This part carries three planets and drives the load with 5.6 N·m, under 200 N across the middle of its free end and 200 N along it; 2,500 are made a year. From its rear end, a 6804 bearing (20 mm bore) covers 0 to 7 mm, planets 19 mm across and 12 mm wide start at 15.2 mm on a 15 mm radius, with 0.5 mm washers on both sides and 6 x 24 mm pins, and a sun 13 mm across comes in from behind as far as 27.4 mm. A 6001 (12 mm bore) covers 37 to 45 mm, followed by a 0.5 mm shim and a circlip, a 10 mm seal runs from 47.3 to 54.3 mm, and the shaft stands out from 53 to 78.4 mm, 9.525 mm thick from 55.5 mm on; the housing is 45 mm inside, 47 mm at its ring teeth, and a flange begins at 33.8 mm.

A bolted cage would add joints that can slip, so cage and shaft are one piece. It is turned from tempered stainless 420, since the free end is exposed and the seal needs a hardened land. Only the shaft is induction hardened, which leaves the pin holes true.

The cage is 43 mm across. Three pockets, 23 mm wide and 13.2 mm long, let the planets in from the side with 0.2 mm of end play, and solid wedges between them join the cheeks. The cheeks are 6.6 and 5.2 mm thick. The pin holes are reamed through one and into the other in one pass, 0.015 mm tight, and end on a floor with a 4 mm hole for a punch.

A 15 mm bore clears the sun all round and by 1.2 mm at its end. At the step to 10 mm the side load bends the shaft with 200 × 17.9 N·mm, about 36 MPa. The free end has a flat 0.5 mm deep.

The part in FreeCAD (millimetres):

```python
"""Carrier shaft. Planet cage and output shaft in one, with a bearing on each side of the cage; z = 0 is the end of the rear journal."""

import math
import FreeCAD as App
import Part
from FreeCAD import Vector

NEMA_PILOT_H = 1.6
LEAD_IN = 0.3  # chamfer on bores, spigots and the mouths of holes
JOURNAL_FIT = 0.005  # k5 under every ball bearing
PIN_FIT = 0.015
REAM_STOCK = 0.2
UNDERCUT_R, UNDERCUT_DEPTH = 0.5, 0.3  # beside a shoulder, where the grinding wheel runs out
FLAT_DEPTH = 0.5
ADAPTER_L = 42.5
RING_L = 30.5
FLANGE_T = 13
SPIGOT_L = 5
SPIGOT_END_GAP = 0.2
SEAL_BORE = 10
SEAL_LEAD_L = 0.9
MODULE = 0.5
SUN_TEETH, PLANET_TEETH = 24, 36
PIN_CIRCLE_R = MODULE * (SUN_TEETH + PLANET_TEETH) / 2
PLANET_ANGLES = (90, 210, 330)
PLANET_W, MESH_W = 12, 13
PIN_D, PIN_L = 6, 24
PIN_SEATED, REAM_SHORT, PUNCH_HOLE = 4.2, 0.5, 4  # the pins are tight in both cheeks, and stop on a floor in the front one; a punch reaches them through it
THRUST_T = 0.5
PLANET_END_PLAY = 0.2
POCKET_W, POCKET_L, POCKET_R, POCKET_FLOOR = 23, PLANET_W + 2 * THRUST_T + PLANET_END_PLAY, 3.2, 3.6  # the planets go in from the side
CARRIER_D, FRONT_CHEEK_T, REAR_CHEEK_T = 43, 5.2, PIN_L - POCKET_L - PIN_SEATED
SUN_ROOM_D, SUN_ROOM_PAST = 15, 0.8  # past the pockets: the sun ends 1.2 short of the floor, twice what sizes and bearing play add up to
SHOULDER_D = 16
CARRIER_SHOULDER_L = 4
REAR_SHOULDER_D, REAR_SHOULDER_L = 22, 1
OUT_SHAFT_D, OUT_SHAFT_L = 9.525, 25.4  # NEMA 23 output, 3/8 x 1 inch
OUT_FLAT_L = 19
GEAR_BORE, GEAR_BEARING_W = 12, 8  # 6001, in front of the planets; it locates the carrier
CARRIER_BORE, CARRIER_BEARING_W = 20, 7  # 6804, behind the planets; its outer ring slides in the housing
SHAFT_GROOVE_D = 11.5
SHAFT_GROOVE_W = 1.1
CLIP_EDGE = 1.2
SHIM_T = 0.5
X_RING = ADAPTER_L
X_MESH = X_RING + SPIGOT_L + SPIGOT_END_GAP
X_PLANET = X_MESH + (MESH_W - PLANET_W) / 2
X_POCKET = X_PLANET - (POCKET_L - PLANET_W) / 2
X_CARRIER = X_POCKET - REAR_CHEEK_T - REAR_SHOULDER_L - CARRIER_BEARING_W
X_OUTPUT_BEARING = X_POCKET + POCKET_L + FRONT_CHEEK_T + CARRIER_SHOULDER_L
X_FLANGE = X_RING + RING_L
X_FACE = X_FLANGE + FLANGE_T
X_TIP = X_FACE + OUT_SHAFT_L
POCKET_FROM = X_POCKET - X_CARRIER
CAGE_FROM, CAGE_TO = POCKET_FROM - REAR_CHEEK_T, POCKET_FROM + POCKET_L + FRONT_CHEEK_T
SUN_ROOM_DEPTH = POCKET_FROM + POCKET_L + SUN_ROOM_PAST
CARRIER_SEAT_FROM = X_OUTPUT_BEARING - X_CARRIER
CARRIER_GROOVE_FROM = CARRIER_SEAT_FROM + GEAR_BEARING_W + SHIM_T
CARRIER_SEAT_TO = CARRIER_GROOVE_FROM + SHAFT_GROOVE_W + CLIP_EDGE
SEAL_LAND_TO = X_FACE + NEMA_PILOT_H - X_CARRIER
CARRIER_L = X_TIP - X_CARRIER


def polar(radius, degrees):
    return radius * math.cos(math.radians(degrees)), radius * math.sin(math.radians(degrees))


def outline(*points):
    """Edges of a half section through (diameter, z) points, to be revolved about z."""
    return Part.makePolygon([Vector(d / 2, 0, z) for d, z in points]).Edges


def drilled(d, depth):
    """A hole along +z with a chamfered mouth and a flat floor."""
    mouth = Part.makeCone(d / 2 + LEAD_IN, d / 2, LEAD_IN)
    return mouth.fuse(Part.makeCylinder(d / 2, depth - LEAD_IN, Vector(0, 0, LEAD_IN)))


def undercut(d, middle, half_width):
    """The section of a round-bottomed groove in a journal of diameter d."""
    r = (d + JOURNAL_FIT) / 2
    return Part.Arc(Vector(r, 0, middle - half_width),
                    Vector(d / 2 - UNDERCUT_DEPTH, 0, middle),
                    Vector(r, 0, middle + half_width)).toShape()


PIN_HOLES = [polar(PIN_CIRCLE_R, a) for a in PLANET_ANGLES]

c, rear, seat, groove_to = LEAD_IN, CARRIER_BORE + JOURNAL_FIT, GEAR_BORE + JOURNAL_FIT, CARRIER_GROOVE_FROM + SHAFT_GROOVE_W

pocket = Part.makeBox(CARRIER_D / 2, POCKET_W, POCKET_L, Vector(POCKET_FLOOR, -POCKET_W / 2, POCKET_FROM))
pocket = pocket.makeFillet(POCKET_R, [e for e in pocket.Edges if e.BoundBox.XLength > 1])

# half the width of an undercut where it meets the journal
half = math.sqrt(UNDERCUT_R ** 2 - (UNDERCUT_R - UNDERCUT_DEPTH - JOURNAL_FIT / 2) ** 2)
rear_middle = CARRIER_BEARING_W - UNDERCUT_R
seat_middle = CARRIER_SEAT_FROM + UNDERCUT_R

edges = outline((0, CARRIER_L), (0, 0), (rear - 2 * c, 0), (rear, c), (rear, rear_middle - half))
edges.append(undercut(CARRIER_BORE, rear_middle, half))
edges += outline((rear, rear_middle + half), (rear, CARRIER_BEARING_W), (REAR_SHOULDER_D, CARRIER_BEARING_W), (REAR_SHOULDER_D, CAGE_FROM),
                 (CARRIER_D - 2 * c, CAGE_FROM), (CARRIER_D, CAGE_FROM + c), (CARRIER_D, CAGE_TO - c), (CARRIER_D - 2 * c, CAGE_TO), (SHOULDER_D, CAGE_TO),
                 (SHOULDER_D, CARRIER_SEAT_FROM), (seat, CARRIER_SEAT_FROM), (seat, seat_middle - half))
edges.append(undercut(GEAR_BORE, seat_middle, half))
edges += outline((seat, seat_middle + half), (seat, CARRIER_GROOVE_FROM), (SHAFT_GROOVE_D, CARRIER_GROOVE_FROM),
                 (SHAFT_GROOVE_D, groove_to), (seat, groove_to), (seat, CARRIER_SEAT_TO - c), (seat - 2 * c, CARRIER_SEAT_TO),
                 (SEAL_BORE, CARRIER_SEAT_TO), (SEAL_BORE, SEAL_LAND_TO), (OUT_SHAFT_D, SEAL_LAND_TO + SEAL_LEAD_L),
                 (OUT_SHAFT_D, CARRIER_L - 2 * c), (OUT_SHAFT_D - 4 * c, CARRIER_L), (0, CARRIER_L))
carrier = Part.Face(Part.Wire(edges)).revolve(Vector(0, 0, 0), Vector(0, 0, 1), 360)

carrier = carrier.cut(drilled(SUN_ROOM_D, SUN_ROOM_DEPTH))
for a in PLANET_ANGLES:
    carrier = carrier.cut(pocket.rotated(Vector(0, 0, 0), Vector(0, 0, 1), a))
for x, y in PIN_HOLES:  # reamed through the rear cheek and into the front one in one pass
    start = Vector(x, y, CAGE_FROM)
    carrier = carrier.cut(drilled(PIN_D - PIN_FIT, PIN_L - REAM_SHORT).translated(start))
    carrier = carrier.cut(Part.makeCylinder((PIN_D - REAM_STOCK) / 2, PIN_L, start))
    carrier = carrier.cut(Part.makeCylinder(PUNCH_HOLE / 2, CAGE_TO - CAGE_FROM, start))
carrier = carrier.cut(Part.makeBox(OUT_SHAFT_D, OUT_SHAFT_D, OUT_FLAT_L,
                                   Vector(-OUT_SHAFT_D / 2, FLAT_DEPTH - 1.5 * OUT_SHAFT_D, CARRIER_L - OUT_FLAT_L)))

result = carrier.removeSplitter()
Part.show(result)
```
